Behind a trolley's generator stand we want a closing wall that also anchors the generator's hold-down strap. It lies against the rear faces of two slotted aluminium posts, whose slots run upright 160 mm each side of the middle and take M8 nuts at any height. The stand's side panels end flush with those faces, and their outer sides are 192 mm from the middle. The floor is at 0 and the underside of the shelf at 395 mm.

A steel band is bolted to the outside with two M8 bolts on the middle line, at 310 and 355 mm. The strap pulls it with up to 1.5 kN, upward and 17.5° in toward the generator. Rain and some engine heat reach the wall. Yearly need: two.

A flat wall with a local pull near its top suits 12 mm plywood, routed and painted. It is light, and large washers spread the bolt loads.

At 384 x 395 mm it covers the edges of both side panels and fills the height from floor to shelf. Four 9 mm holes, at 110 and 290 mm on the slot lines, fix it to the posts. Two more on the middle line take the band.

The upward part of the pull, 1.43 kN, presses two 8 mm bolts on 12 mm of wood: 1430 / (2 x 8 x 12) = 7.4 MPa. The inward part is 0.45 kN in the middle of a 320 mm span, or 36 N m. If a strip 100 mm high carries it, that is 15 MPa in bending, which good plywood stands.

The part in CadQuery (millimetres):

```python
"""End panel, drawn lying flat: x runs across from the middle line, y is the height above the floor, and z = 0 is the face on the posts."""

import cadquery as cq

NEAR, FAR = -1, 1
SIDES = (NEAR, FAR)
CLEAR = {3: 3.4, 4: 4.5, 5: 5.5, 6: 6.6, 8: 9, 10: 11, 12: 13.5}

CHASSIS_TOP = 360
STAND_Y = 180
PLY = 12
FLOOR_T = 3
SHELF_Z = 758
STAND_Z = CHASSIS_TOP + FLOOR_T
STAND_H = SHELF_Z - STAND_Z
END_PANEL_BOLTS = [(side * (STAND_Y - 20), z) for side in SIDES for z in (110, 290)]
ANCHOR_BOLTS = [(0, STAND_H - drop) for drop in (40, 85)]

result = (
    cq.Workplane("XY")
    .box(2 * (STAND_Y + PLY), STAND_H, PLY, centered=(True, False, False))
    .edges("|Z")
    .fillet(2)
    .faces(">Z")
    .workplane(origin=(0, 0, PLY))
    .pushPoints(END_PANEL_BOLTS + ANCHOR_BOLTS)
    .hole(CLEAR[8])
)
```
